This circuit board turns a transformer's pulses into a plus and a minus supply, up to 20 kV apart, in an ionizer bar built 3,000 times a year; it lies on three ribs, 1 x 10 mm, at x = -80, 0 and 80 in a trough 194.9 x 16.6 mm inside, which is then filled with epoxy. From the trough's middle, the transformer's 1 mm pins stand at (-74.6, -5.5), cold, and (-21.4, 5.5), hot; at x = -86 come two 0.7 mm primary ends at y = ±5.5 and two AWG22 input wires at ±2.3, and at x = 15 and 20 AWG22 output leads, plus at y = 5.5 and minus at -5.5. Also to be placed, on 0.6 mm leads, are two diodes 3 x 12 mm, two disc capacitors 13 mm across, 9 mm thick and of 10 mm pitch, and a bleeder resistor 7 x 30 mm.

Up to 20 kV between plus and minus decides this layout. The board is 1.6 mm FR4, etched and drilled, which bears soldering.

Plus keeps to one long side and minus to the other. At the output leads 9.85 mm remain between the edges of the holes, or 20 / 9.85 = 2.0 kV/mm before pads and the middle track are added. The middle stays free for the track from the transformer's cold pin to the capacitors. One diode lies along the plus side; the other diode and the bleeder stand aslant and bridge that track, so no tracks need to cross.

Two 9 mm capacitors can't stand side by side in a 16.6 mm trough. I put them one behind the other, 3.5 mm apart.

At 192 x 15.6 mm, the board leaves 0.5 mm at each side and about 1.5 mm at each end, where resin can run underneath. Holes are 0.9 mm for component leads, 1.15 mm for wires and 1.3 mm for the transformer's pins and primary ends.

CAD program (CadQuery, mm):

```python
"""Rectifier board."""

from math import asin, cos, sin
import cadquery as cq

BOARD_T = 1.6
BOARD_R = 0.5
WIRE_HOLE = 1.15
PAD_PITCH = 4.6
BUS_Y = 5.5
RECTIFIER_L, RECTIFIER_W = 192, 15.6
INPUT_X, COIL_X, DIODE_X, OUTPUT_X, BLEEDER_X = -86, -48, (1, -7), (15, 20), 42
STORES = [(86.5, 3), (70, -3)]  # the plus and the minus capacitor
CHAMBERS = 6
CHAMBER = 7
PARTITION = 1.2
CHEEK = 4
PIN_INSET = 1.4
PIN_HOLE = 1.3
DIODE_PITCH = 20
DISC_PITCH = 10
BLEEDER_PITCH = 38
LEAD_HOLE = 0.9
BOBBIN_L = CHAMBERS * (CHAMBER + PARTITION) - PARTITION + 2 * CHEEK
COIL_PINS = [(end * (BOBBIN_L / 2 - PIN_INSET), end * BUS_Y) for end in (-1, 1)]  # cold end, hot end
INPUT_PADS, PRIMARY_PADS = ([(INPUT_X, y), (INPUT_X, -y)] for y in (PAD_PITCH / 2, BUS_Y))
OUTPUT_PADS = [(x, side * BUS_Y) for x in OUTPUT_X for side in (1, -1)]


def aslant(x, pitch):
    """The place of a part that bridges the rectifier board from its plus side to its minus side."""
    return x, 0, -asin(2 * BUS_Y / pitch)


def feet(place, pitch):
    x, y, angle = place
    return [(x + end * pitch / 2 * cos(angle), y + end * pitch / 2 * sin(angle)) for end in (-1, 1)]


# x, y and angle of each part
DIODES = [(DIODE_X[0], BUS_Y, 0), aslant(DIODE_X[1], DIODE_PITCH)]
CAPACITORS = [(x, y, 0) for x, y in STORES]
BLEEDER = aslant(BLEEDER_X, BLEEDER_PITCH)

board = (
    cq.Workplane("XY")
    .box(RECTIFIER_L, RECTIFIER_W, BOARD_T, centered=(True, True, False))
    .edges("|Z")
    .fillet(2 * BOARD_R)
    .faces(">Z")
    .workplane(origin=(0, 0, 0))
    .pushPoints([(COIL_X + x, y) for x, y in COIL_PINS] + PRIMARY_PADS)
    .hole(PIN_HOLE)
)
for places, pitch in ((DIODES, DIODE_PITCH), (CAPACITORS, DISC_PITCH), ([BLEEDER], BLEEDER_PITCH)):
    board = board.pushPoints([foot for place in places for foot in feet(place, pitch)]).hole(LEAD_HOLE)
board = board.pushPoints(INPUT_PADS + OUTPUT_PADS).hole(WIRE_HOLE)

result = board
```
